Where the 220 V cord enters our benchtop vacuum pump, it needs protection from the steel edge and something to clamp it to. One part should do both, inside the rear panel.

The panel is 1.5 mm thick. From the centre of its 14.4 mm cord hole, seen from outside, there is a 3.4 mm hole 3.5 mm to the right and 30.5 mm up. The cord is 7 mm thick. It comes in, turns up the panel, and its jacket ends 56 mm above the cord hole; grip it 12 mm before that end.

The clamp bar is bought: 5 mm thick, with a half-round groove of 3 mm radius between two 2.9 × 13 tapping screws, 14 mm apart.

Stay below the vents, which start 58 mm up, and within 35 mm of the panel. Someone may drag the pump by its cord when it is full, so count on 19.2 kg × 9.81 × 0.5 for friction = 94 N. Safety is to IEC 61010-1, on a wet bench. Quantity: 4,000 a year.

The cord must neither chafe on steel nor pull out, and a fault here could start a fire. So I mould the liner in flame-retardant polypropylene.

A 14 mm spigot fills the panel's hole. Its 10 mm opening flares to 14 mm inside, where the cord bends. The spigot and one M3 screw, 31 mm apart, keep the 4 mm plate from turning.

If the spigot ended flush with the panel's outside, with a sharp mouth and a wall of only 1 mm, a cord pulled sideways would still rub on the steel edge. So the spigot stands 3 mm out of the panel, and its opening is narrow enough to leave a 2 mm wall, with the outer mouth rounded to 1.5 mm radius.

The clamp stands 44 mm up. Two ribs, 1.6 mm thick, have notches of 3 mm radius; with the bar they squeeze the 7 mm jacket to 6 mm. Posts beside them take 8 mm of each screw. The bed lies 6 mm left of the hole, so the cord passes the M3 screw and its nut with about 3 mm to spare.

The plate is weakest across the screw's hole, where 24.6 mm of its width is left. If it were 1.5 mm thick, the cord would pull 9.75 mm above its middle: 94 × 9.75 ÷ (24.6 × 1.5² ÷ 6) = 99 MPa, over three times the 30 MPa or so that polypropylene bears. So the plate is 4 mm thick, and the cord pulls 8.5 mm above its middle: 94 × 8.5 ÷ (24.6 × 4² ÷ 6) = 12 MPa. The M3 screw is 12 mm long, to reach right through its nut. The holes in the posts are 8.9 mm deep, 2.4 mm of it in the plate: if they stopped at the plate, the clamp's screws, which go 8 mm deep, would bottom before the bar grips the cord. The pull test has still to prove the clamp.

The part in CadQuery (millimetres):

```python
"""Cord liner.

The origin is the centre of the cord hole, on the panel's inside face.
x points right as seen from outside, y down the panel, z into the pump.
CORD_AT and CLIP_AT place the panel's two holes, x and up, from a datum
elsewhere on the pump; only the step between them counts here.
"""

import cadquery as cq

SHEET = 1.5
CORD_AT = (102.5, 27.5)
CORD_HOLE = 10
CLIP_AT = (106, 58)
LINER_D = 14
LINER_T = 4
SPIGOT_L = SHEET + 3  # it stands 3 out of the panel
MOUTH_R = 1.5
BED_AT = (-6, -44)  # keeps the cord clear of the M3 screw's nut
BED_H = 10.5
CLIP_BORE = 6
CLIP_PITCH = 14
CLIP_W = 7


def turned(*outline):
    """A solid of revolution about Z, from (radius, z) corners."""
    return cq.Workplane("XZ").polyline(outline).close().revolve(360, (0, 0), (0, 1))


def pilot(screw, deep):
    """The cored hole for a tapping screw, downward from z = 0."""
    r = round(0.4 * screw + 0.05, 2)
    return turned((0, 0), (r, 0), (r - deep / 100, -deep), (0, -deep))


x, y = BED_AT
liner = (
    cq.Workplane("XY", origin=(-3, y / 2 + 2, 0))
    .rect(28, 18 - y)
    .extrude(LINER_T)
    .edges("|Z")
    .fillet(5)
    .faces(">Z")
    .workplane(origin=(CLIP_AT[0] - CORD_AT[0], CORD_AT[1] - CLIP_AT[1], 0))
    .hole(3.4)
)
liner = liner.union(cq.Workplane("XY").circle(LINER_D / 2).extrude(-SPIGOT_L))
liner = liner.cut(
    turned((0, -SPIGOT_L), (CORD_HOLE / 2, -SPIGOT_L), (CORD_HOLE / 2, 0), (CORD_HOLE / 2 + 2, LINER_T), (0, LINER_T))
)
# round the outer mouth, where the cord is pulled sideways
liner = liner.faces("<Z").edges(cq.selectors.RadiusNthSelector(0)).fillet(MOUTH_R)

# two notched ribs that bite into the jacket
ribs = (
    cq.Workplane("XY", origin=(x, y, 0))
    .pushPoints([(0, -1.8), (0, 1.8)])
    .rect(CLIP_PITCH, 1.6)
    .extrude(BED_H, taper=0.7)
)
notch = cq.Workplane("XZ", origin=(x, y, BED_H)).circle(CLIP_BORE / 2).extrude(CLIP_W / 2, both=True)
liner = liner.union(ribs).cut(notch)

boss = turned((0, 0), (3.3, 0), (3.1, BED_H), (0, BED_H))
for side in (-1, 1):
    px = x + side * CLIP_PITCH / 2
    liner = liner.union(boss.translate((px, y, 0)))
    liner = liner.cut(pilot(2.9, 8.9).translate((px, y, BED_H)))  # the screws go 8 deep

result = liner
```
